- A drone stands on two of these runners. Datum: the runner's middle.
- Legs: two fittings centred at ±55 mm, each 26 mm long with a 16.2 mm bore. One M3 bolt crosses each, in the same direction, about 20° off the level.
- Ends: rubber caps, 26 mm across, pushed 49 mm on to a 16 mm round, with 6 mm of rubber beyond it. Only the caps touch hard ground.
- Stance: 450 mm or more over the caps, so that the craft stands on slopes.
- Landing: 490 N on one runner, shared by both caps.
- Scraped over wet ground; swapped by hirers' staff.
- 2,000 a year.

Fittings and caps both slide on to a plain round, so a straight tube does the job, and a bent one is replaced by sawing another.

At 488 mm, the length over the caps is 500, which gives the stance some reserve. It also sets the bending, since each cap presses with 245 N some 167 mm outside its leg. That makes 41 N m all the way between the legs. A 16 mm tube with a 1.5 mm wall has a section modulus of 227 mm3, so it sees 181 MPa, and about 185 at the bolt holes. 6061-T6 yields at about 240.

The margin holds only while both caps land together. The whole 490 N on one cap would bend the tube, and I accept that for a part this cheap.

The two 3.2 mm holes at ±55 run nearly level, close to the neutral axis, where they cost little strength. The tube is anodised.

The model, in FreeCAD:

```python
"""Skid."""

import FreeCAD as App
import Part
from FreeCAD import Vector

SKID_D = 16
SKID_L = 488
GEAR_T = 1.5
LEG_Y = 55
TUBE_HOLE = 3.2


def pin(d, start, end):
    """A plain round from one point to another."""
    way = Vector(*end) - Vector(*start)
    return Part.makeCylinder(d / 2, way.Length, Vector(*start), way)


skid = pin(SKID_D, (0, -SKID_L / 2, 0), (0, SKID_L / 2, 0))
skid = skid.cut(pin(SKID_D - 2 * GEAR_T, (0, -SKID_L / 2 - 1, 0), (0, SKID_L / 2 + 1, 0)))
skid = skid.cut([pin(TUBE_HOLE, (SKID_D, y, 0), (-SKID_D, y, 0)) for y in (-LEG_Y, LEG_Y)])

result = skid
Part.show(result)
```
